- Sits between a grapple bracket's mounting plate and the flange of its rotator hub.
- Datum: the rotator's axis.
- Flange above: 210 mm in diameter, 10 mm thick. A weld ring round a 70 mm sleeve may stand proud of its underside.
- Bolts: four M16 on a 173 mm circle, at 45° to the sides, through flange and this plate into threads in the 18 mm mounting plate. Lock washers are 3.4 mm thick.
- Room: cheeks 112 mm to each side; the mounting plate ends 100 mm behind the axis.
- Load: 700 N m of rotator torque, and about 3.5 kN hanging from it with shocks. The bolts must not work loose.
- 150 a year, outdoors.

Loosening is the risk here. Torque puts only 700 / (4 × 0.0865) = 2 kN on each bolt, but flange and washer alone would give the M16 bolts a grip of 13 mm. Bolts that short stretch very little and lose their preload as paint and faces settle. A 20 mm plate brings the grip to 33 mm, twice the bolt's diameter.

It is plain S355, laser cut, and painted except where it is clamped, with no machining: four 17.5 mm clearance holes, since the threads below place the bolts.

Paint must stay out of the joint. At 100 kN of preload the bolts stretch only 100 000 × 33 / (157 × 210 000) = 0.1 mm, and two coats on this plate, some 0.06 mm each, would together be thicker than that. So both its faces are masked before painting where the flange and the mounting plate bear on them, and the seams are painted over after bolting.

The designers of those two are asked to keep their faces bare as well: the mounting plate's top under this plate, the flange's underside, and four 32 mm rounds on the flange's top under the lock washers. Each coat left there would put some 0.06 mm back into the joint. All three, 0.18 mm, are thicker than the bolts' stretch, so until those faces are bare too, the need that the bolts stay tight is not yet met. Bare steel settles by some 0.004 mm at each of the six contacts from bolt head to thread, 0.024 mm in all, which leaves the bolts about three quarters of their preload.

The outline is 210 mm wide, like the flange, and leaves 7 mm to each cheek. It ends flush with the mounting plate at the rear, 100 mm behind the axis, and reaches 105 mm forward. The corners are rounded to 22 mm. A 76 mm hole in the middle clears the weld ring, so the flange lies flat.

The part in OpenSCAD (millimetres):

```openscad
// Adapter plate, masked from paint where the flange and the mounting plate bear on it.

$fn = 96;

AXIS_Y = 42;
MOUNT_REAR = 142;
ADAPTER_T = 20;
HUB_FLANGE_D = 210;
FLANGE_PCD = 173;
FLANGE_BOLTS = [for (k = [0:3]) polar(FLANGE_PCD / 2, 45 + 90 * k)];
SLEEVE_D = 76;

half = HUB_FLANGE_D / 2;
eps = 0.1;

function polar(r, angle) = [r * cos(angle), r * sin(angle)];

// An outline through corners [x, y], all rounded to one radius.
module rounded(corners, radius) {
    offset(r = radius)
        offset(delta = -radius)
            polygon(corners);
}

module holes(places, d) {
    for (p = places)
        translate([p[0], p[1], -eps])
            cylinder(d = d, h = ADAPTER_T + 2 * eps);
}

difference() {
    linear_extrude(height = ADAPTER_T)
        rounded([
            [-half, -half],
            [half, -half],
            [half, MOUNT_REAR - AXIS_Y],
            [-half, MOUNT_REAR - AXIS_Y]
        ], 22);
    holes([[0, 0]], SLEEVE_D);
    holes(FLANGE_BOLTS, 17.5);
}
```
